Three supports carry a spring-applied brake above a belt pulley on a robot's lift motor. From the motor axis and the top of its 5 mm steel plate, they stand in M4 threaded holes 33 mm out, the brake's seat is 28 mm up, and the pulley turning between them reaches 26 mm out; M4 × 25 screws come down through the brake's 18 mm body. Braking torque is 0.6 N m, the arm is closed and dry, and the yearly need is 900.

Each post has to screw into the plate and take a screw from above, so it gets a stud below and a thread on top. Free-cutting steel hexagon bar, 8 mm across flats, suits this: the flats take a spanner, and only the stud has to be turned. Zinc plating is enough in a dry arm.

The body is 28 mm high. Even a corner of the hexagon stays 2.4 mm from the pulley. The M4 stud is 5.5 mm long for the 5 mm plate, with a 1 mm relief so that the shoulder seats fully. The upper thread is 9 mm deep, and the brake screw uses 25 − 18 = 7 mm of it.

Each post takes 0.6 / 0.033 / 3 = 6 N. As a plain cantilever that gives 6 × 28 / 2.5 = 67 MPa in the 2.95 mm relief, which is low for this steel.

The part in FreeCAD (millimetres):

```python
"""Brake post."""

import math
import FreeCAD as App
import Part
from FreeCAD import Vector

PITCH = {3: 0.5, 4: 0.7, 5: 0.8, 6: 1, 8: 1.25, 10: 1.5, 12: 1.75}
BRAKE_POST_H = 28
BRAKE_POST_AF = 8
BRAKE_STUD = (4, 5.5, 1)


def rod(d, z0, z1):
    return Part.makeCylinder(d / 2, abs(z1 - z0), Vector(0, 0, min(z0, z1)))


def hexagon(af, z0, z1):
    r = af / 2 / math.cos(math.pi / 6)
    corners = [Vector(r * math.cos(i * math.pi / 3), r * math.sin(i * math.pi / 3), z0) for i in range(6)]
    flats = Part.Face(Part.makePolygon(corners + corners[:1]))
    return flats.extrude(Vector(0, 0, z1 - z0))


def tapped(size, z, depth, pitch=None, run=3):
    """Blind thread from the face at z; depth is negative downward. The core hole goes further by run pitches."""
    pitch = pitch or PITCH[size]
    thread = rod(size, z, z + depth)
    core = rod(size - pitch, z, z + depth + math.copysign(run * pitch, depth))
    return thread.fuse(core)


def threaded_stud(stud, stud_l, relief):
    """A threaded stud under z = 0, with a relief at the shoulder."""
    core = stud - 1.5 * PITCH[stud]
    tip = Part.makeCone((stud - 1) / 2, stud / 2, 0.5, Vector(0, 0, -stud_l))
    return tip.multiFuse([rod(stud, 0.5 - stud_l, -relief), rod(core, -relief, 0)])


def post(flats, height, *stud):
    part = hexagon(flats, 0, height).fuse(threaded_stud(*stud))
    return part.cut(tapped(4, height, -9)).removeSplitter()


def make_brake_post():
    return post(BRAKE_POST_AF, BRAKE_POST_H, *BRAKE_STUD)


result = make_brake_post()
Part.show(result)
```
